- One pole of a double C13 outlet: it grips a 4 x 2 mm plug blade in each of two places 24 mm apart, and joins them to one supply terminal.
- Datum: the joint between outlet body and cap, midway between the blades.
- Below it, the cap has a groove 4.1 mm wide and 7.0 deep, with 15.7 mm free each way along it. A slot 6.5 x 1.0 mm, level with the datum but 1.45 mm off the groove's centre line, leads out through the 1.5 mm floor.
- Above it, each leaf chamber is 17.5 mm high. Blades enter through slots 2.5 mm wide. Guides 1.2 mm thick stand at both ends of each slot.
- The terminal is a 6.3 x 0.8 mm push-on to IEC 61210, with a latch; it needs 8 mm of tab below the cap.
- Current: 16 A in total, at no more than 5 A/mm².
- Three such poles must hold a plug against 10 N and release it by 50 N.
- 600,000 a year.

The push-on terminal asks for a 0.8 mm tab, so the whole piece is 0.8 mm strip: half-hard brass, which both springs and conducts, tinned, and made in a progressive die. The weakest section is the tab beside its 1.8 mm latch hole, 4.5 x 0.8 = 3.6 mm². At 16 A that is 4.4 A/mm².

A rail 5.3 mm high joins the two leaf pairs and carries the tab at its middle. Each pair is folded below the rail, which gives the leaf opposite it nearly 20 mm from fold to throat. Two short leaves would be too stiff for a 2 mm blade. The leaves are 7 mm wide, so they overhang the blade and rest on the guides at both ends of the slot. Their mouth opens to 3 mm, wider than the slot, so a blade can't land on a tip.

The model shows the leaves at rest on the guides, 1.2 mm apart. They must be formed to a free throat of 0.3 mm, so that a blade spreads them by 1.7 mm. Formed as drawn, they would be spread by only 0.8 mm and hold about 8 N, short of the 10 N needed.

With the free throat of 0.3 mm I estimate 9.5 N a leaf; six leaves at a friction of 0.3 hold 17 N. That is to be tested.

The model, in FreeCAD:

```python
"""Twin contact, drawn with its leaves at rest on the guides; they are formed to a free throat of 0.3."""

import FreeCAD as App
import Part
from FreeCAD import Vector

WALL = 1.5
TWIN = 24
STRIP, FOLD_R, RAIL_H, LEAF_Y = 0.8, 0.65, 5.3, 1.45
FOLD_Z, THROAT_Z = -RAIL_H - FOLD_R - STRIP / 2, 13.4
LEAF = [(LEAF_Y, FOLD_Z), (LEAF_Y, 10), (0.95, THROAT_Z), (1.85, 15.1)]  # its mouth of 3 is wider than the slot
CONTACT_LINE = [(-y, z) for y, z in reversed(LEAF)] + LEAF
CAP_H = STRIP / 2 - FOLD_Z + 0.25 + WALL  # the contacts float 0.25, and can't hold the cap off its seat
TAB_W, TAB_L, TAB_LEAD, DETENT_D, DETENT_Z = 6.3, 8, 1, 1.8, 4.3  # IEC 61210 tab 6.3 x 0.8, with its detent hole
TAB_Z = -CAP_H - TAB_L
C13_TAB_X = 0
C13_CONTACT = ([-TWIN / 2, TWIN / 2], 7, C13_TAB_X)  # leaves at, their width, tab at


def bent(line, start, end, t, r):
    """Sheet of thickness t and inside bend radius r, bent along a centre line in YZ, from start to end along X."""
    points = [Vector(start, y, z) for y, z in line]
    directions = [(b - a).normalize() for a, b in zip(points, points[1:])]
    normals = [Vector(0, -d.z, d.y) for d in directions]
    normals = [normals[0]] + normals + [normals[-1]]
    offsets = [(m + n) * (t / 2 / (1 + m.dot(n))) for m, n in zip(normals, normals[1:])]
    outline = [p + o for p, o in zip(points, offsets)] + [p - o for p, o in zip(points, offsets)][::-1]
    sheet = Part.Face(Part.makePolygon(outline + outline[:1])).extrude(Vector(end - start, 0, 0))

    inside, outside = [], []
    half = Vector((end - start) / 2, 0, 0)
    for p, o, a, b in zip(points[1:-1], offsets[1:-1], directions, directions[1:]):
        if a.cross(b).x < 0:  # a right turn has its inside on the right
            o = o * -1
        inside.append(p + o + half)
        outside.append(p - o + half)
    for corners, radius in ((inside, r), (outside, r + t)):
        edges = [min(sheet.Edges, key=lambda e: e.CenterOfMass.distanceToPoint(c)) for c in corners]
        sheet = sheet.makeFillet(radius, edges)
    return sheet


def contact(leaves, leaf_w, tab_x):
    """Pairs of spring leaves, folded from a rail that carries the push-on tab."""
    left, right = leaves[0] - leaf_w / 2, max(leaves[-1] + leaf_w / 2, tab_x + TAB_W / 2)
    back = -LEAF_Y - STRIP / 2
    outline = [
        Vector(tab_x - TAB_W / 2, back, 0),
        Vector(tab_x - TAB_W / 2, back, TAB_Z + TAB_LEAD),
        Vector(tab_x - TAB_W / 2 + TAB_LEAD, back, TAB_Z),
        Vector(tab_x + TAB_W / 2 - TAB_LEAD, back, TAB_Z),
        Vector(tab_x + TAB_W / 2, back, TAB_Z + TAB_LEAD),
        Vector(tab_x + TAB_W / 2, back, 0),
    ]
    tab = Part.Face(Part.makePolygon(outline + outline[:1])).extrude(Vector(0, STRIP, 0))
    rail = Part.makeBox(right - left, STRIP, RAIL_H, Vector(left, back, -RAIL_H))
    detent = Part.makeCylinder(
        DETENT_D / 2, 2 * STRIP, Vector(tab_x, -LEAF_Y - STRIP, TAB_Z + DETENT_Z), Vector(0, 1, 0)
    )
    strip = tab.fuse(rail).cut(detent)
    for x in leaves:
        strip = strip.fuse(bent(CONTACT_LINE, x - leaf_w / 2, x + leaf_w / 2, STRIP, FOLD_R))
    return strip.removeSplitter()


result = contact(*C13_CONTACT)
Part.show(result)
```
